Each ball joint of a model car's front suspension is closed by one of these, 2,000 a year. It screws into an M8 x 0.5 thread in a plastic arm and covers the back half of a 5 mm steel ball. From the ball's centre, it must bear on a plastic seat in the plane of the centre and end flush with the arm, 3.2 mm behind. The ball has a flat 2.1 mm behind its centre with a 1.5 mm hexagon socket, and a key has to reach it with the joint closed. When a wheel is held down and the servo lifts the arm, the ball presses on this part with 44 N. The joint is opened for repair, in dusty conditions.

The thread will be undone and tightened again, and little depth is left behind the ball. Aluminium keeps a sharp key hole and a clean fine thread in that space. It is turned from 6061-T6 bar, and black anodising hardens the surface under the ball.

The plug is 3.2 mm long, threaded over its length behind a 0.3 mm lead-in. Its socket is 5.1 mm across. As the front face stops on the seat, tightening cannot pinch the ball, which keeps 0.1 mm of play.

A 2.5 mm hexagon goes right through the back. It turns the plug, and the 1.5 mm key for the ball passes through it. The socket leaves about 1 mm of depth for the larger key, enough for light tightening. On the thread, 44 N over π x 8 x 2.9 mm is 0.6 MPa, which the plastic arm holds easily.

The part in build123d (millimetres):

```python
"""Ball plug. The back half of the ball's socket, toward +z; origin in the ball's centre. It is greased, screwed into the arm and tightened on the seat, which leaves the ball its play."""

from build123d import *

LEAD_IN = 0.3
SOCKET_PILOT = 0.05  # a broached socket is drilled this much over its flats
BALL_D = 5
BALL_PLAY = 0.1
BALL_PLUG_D, BALL_PLUG_KEY = 8, 2.5
SEAT_BACK = 3.2


def outline(corners, plane=Plane.XY):
    """A closed sketch through corners (u, v) or (u, v, radius)."""
    with BuildSketch(plane) as shape:
        Polygon(*[corner[:2] for corner in corners], align=None)
        for corner in corners:
            if len(corner) > 2:
                fillet(shape.vertices().sort_by_distance(corner[:2])[0], corner[2])
    return shape.sketch


def hexagon(across_flats, z):
    with BuildSketch(Plane.XY.offset(z)) as shape:
        RegularPolygon(across_flats / 2, 6, major_radius=False)
    return shape.sketch


def turned(corners):
    """The half section (radius, z) of a turned piece."""
    return outline(corners, Plane.XZ)


SOCKET_R = (BALL_D + BALL_PLAY) / 2
PLUG_RIM = [(BALL_PLUG_D / 2 - LEAD_IN, 0), (BALL_PLUG_D / 2, LEAD_IN)]

with BuildPart() as plug:
    revolve(turned([(0, 0), *PLUG_RIM, (BALL_PLUG_D / 2, SEAT_BACK), (0, SEAT_BACK)]))
    Sphere(SOCKET_R, mode=Mode.SUBTRACT)
    Hole((BALL_PLUG_KEY + SOCKET_PILOT) / 2)
    extrude(hexagon(BALL_PLUG_KEY, SEAT_BACK), amount=-SEAT_BACK, mode=Mode.SUBTRACT)

result = plug.part
```
